A small light display sits behind a window in the robot's chest. We need the piece that presses its circuit board forward and hangs the whole stack in the torso.

Datum: centre of the pane's back face, y up the pane, depths rearward.

- Board: 32.6 × 18, back face at depth 4. A plug and small parts stand on its back, inside a bare margin.
- Window, polycarbonate: its skirt surrounds the board and ends at depth 5.4, where it is 33 × 18.4 inside. Corners are R1, but the upper one at −x is R2.4, so that nothing goes in the wrong way round.
- Torso: two pillars end at x ±21.6, y −3.5, depth 10.9, and take 2.3 mm screws from below. Their end faces are level, while the pane leans back by 10 degrees. A rib at x 0 comes down behind the stack's upper edge, with its front at depth 9.75, and backs it there.

The toy is dropped from 850 mm. 100,000 a year.

I make it a frame with two ears, moulded in ABS, which solvent cement joins to the polycarbonate window.

The frame is 5.6 mm deep, from depth 4 to 9.6, which is 0.15 short of the torso's rib. Its front edge bears on the board's margin, and the first 1.4 mm lies inside the skirt, where it is cemented. Its walls are 1.36 mm, which leaves about 30 by 15.5 open for the plug and its ribbon. It repeats the one rounder corner.

The ears are 1.6 thick and lie level, so they stand askew to the frame by the pane's 10 degrees and meet the pillars flat. A round screw hole through them would run across the mould's opening direction and need a slide. I give each ear a notch instead, about 2.8 wide at the screw and open to the rear, with flanks that flare by about 4 degrees. The mould then simply parts in a step along the ears.

The part in build123d (millimetres):

```python
"""Display holder. The origin is the centre of the pane's back face, y runs up the pane and z forward, so that depths are negative. A frame that bears on the board's margin, with two ears that are screwed to the torso."""

import math
from build123d import *

DRAFT = 0.6
SLOPE = math.tan(math.radians(DRAFT))
SHUT_OFF = 3.5  # the draft of faces at which the halves of a mould shut on each other
SHUT_SLOPE = math.tan(math.radians(SHUT_OFF))
WALL = 1.6
CLEAR = 2.6
SIDES = (1, -1)
DISPLAY_Y, DISPLAY_Z, DISPLAY_TILT = -41.6, 106.4, 10
BEZEL_T = 1.3
PANE_T = 1.2
LED = (5, 5, 1.6)
GRID = (32.8, 18.2)
GRID_T = 1
LED_GAP = 0.2
GRID_DEPTH = GRID_T + LED_GAP + LED[2]
DISPLAY_BOARD_T, HOLDER_BACK, HOLDER_WALL = 1.2, 9.6, 1.3
HOLDER_SCREWS, HOLDER_SCREW_Z, HOLDER_REACH = [(s * 21.6, -29) for s in SIDES], 100.6, 4.6
AXES = {"x": (Plane.YZ, 1), "y": (Plane.XZ, -1), "z": (Plane.XY, 1)}
CUT = Mode.SUBTRACT
DISPLAY_AT = Pos(0, DISPLAY_Y, DISPLAY_Z) * Rot(90 - DISPLAY_TILT, 0, 0)


def slab(x0, x1, y0, y1, r=0):
    with BuildSketch() as sketch:
        with Locations(((x0 + x1) / 2, (y0 + y1) / 2)):
            RectangleRounded(abs(x1 - x0), abs(y1 - y0), r) if r else Rectangle(abs(x1 - x0), abs(y1 - y0))
    return sketch.sketch


def panel(w, h, r=0, at=(0, 0)):
    return slab(at[0] - w / 2, at[0] + w / 2, at[1] - h / 2, at[1] + h / 2, r)


def figure(points, radii=None):
    """A polygon; radii: {corner's index: radius}."""
    with BuildSketch() as sketch:
        Polygon(*points, align=None)
        for k, r in (radii or {}).items():
            fillet(sketch.vertices().sort_by_distance((*points[k], 0))[0], r)
    return sketch.sketch


def drafted(face, height, angle):
    with BuildPart() as part:
        extrude(face, height, dir=(0, 0, 1))
        if angle:
            draft(part.faces().sort_by(Axis.Z)[1:-1], Plane.XY, angle)
    return part.solid()


def prism(outlines, axis, start, end, taper=0, mode=Mode.ADD):
    """Extrudes outlines along an axis; they narrow by the taper from start to end. Across x they are drawn in y and z, across y in x and z."""
    plane, way = AXES[axis]
    solids = [drafted(face, abs(end - start), taper) for outline in (outlines if isinstance(outlines, list) else [outlines]) for face in outline.faces()]
    solids = [solid.mirror(Plane.XY) if (end - start) * way < 0 else solid for solid in solids]
    add([solid.moved(plane.offset(start * way).location) for solid in solids], mode=mode)


GRID_AT = DISPLAY_AT * Pos(0, 0, -BEZEL_T - PANE_T)
HOLDER_FRONT = GRID_DEPTH + DISPLAY_BOARD_T


def grid_outline(grow=0):
    """One corner is rounder than the others, so that board and holder go into the window one way only."""
    w, h = GRID[0] / 2 + grow, GRID[1] / 2 + grow
    return figure([(w, h), (-w, h), (-w, -h), (w, -h)], {0: 1 + grow, 1: 2.4 + grow, 2: 1 + grow, 3: 1 + grow})


def holder_ear(side):
    """A level ear as seen from above, in the whole toy's coordinates: y rearward, z up. It is widest at the holder's back, and the screw lies in its flared notch."""
    (x, y), flare = HOLDER_SCREWS[0], 6 * SHUT_SLOPE
    front, widest, back = y - HOLDER_REACH, y - 1.5, y + CLEAR
    outer = [(x + 3.5 - SHUT_SLOPE * abs(v - widest), v) for v in (front, widest, back)]
    inner = [(GRID[0] / 2 + SHUT_SLOPE * (v - widest), v) for v in (back, front)]
    notch = [(x - CLEAR / 2, y - CLEAR / 2), (x + CLEAR / 2, y - CLEAR / 2), (x + CLEAR / 2 + flare, y + 4), (x - CLEAR / 2 - flare, y + 4)]
    with BuildSketch() as sketch:
        add(figure([(side * u, v) for u, v in outer + inner]))
        add(figure([(side * u, v) for u, v in notch], {0: 1.2, 1: 1.2}), mode=CUT)
    return sketch.sketch


with BuildPart() as ears:
    prism([holder_ear(s) for s in SIDES], "z", HOLDER_SCREW_Z - WALL, HOLDER_SCREW_Z)
with BuildPart() as holder:
    prism(grid_outline(SLOPE * (HOLDER_BACK - HOLDER_FRONT)), "z", -HOLDER_BACK, -HOLDER_FRONT, DRAFT)
    add(GRID_AT.inverse() * ears.part)
    prism(panel(GRID[0] - 2 * HOLDER_WALL, GRID[1] - 2 * HOLDER_WALL, 1.4), "z", -HOLDER_BACK, -HOLDER_FRONT, DRAFT, CUT)

result = holder.part
```
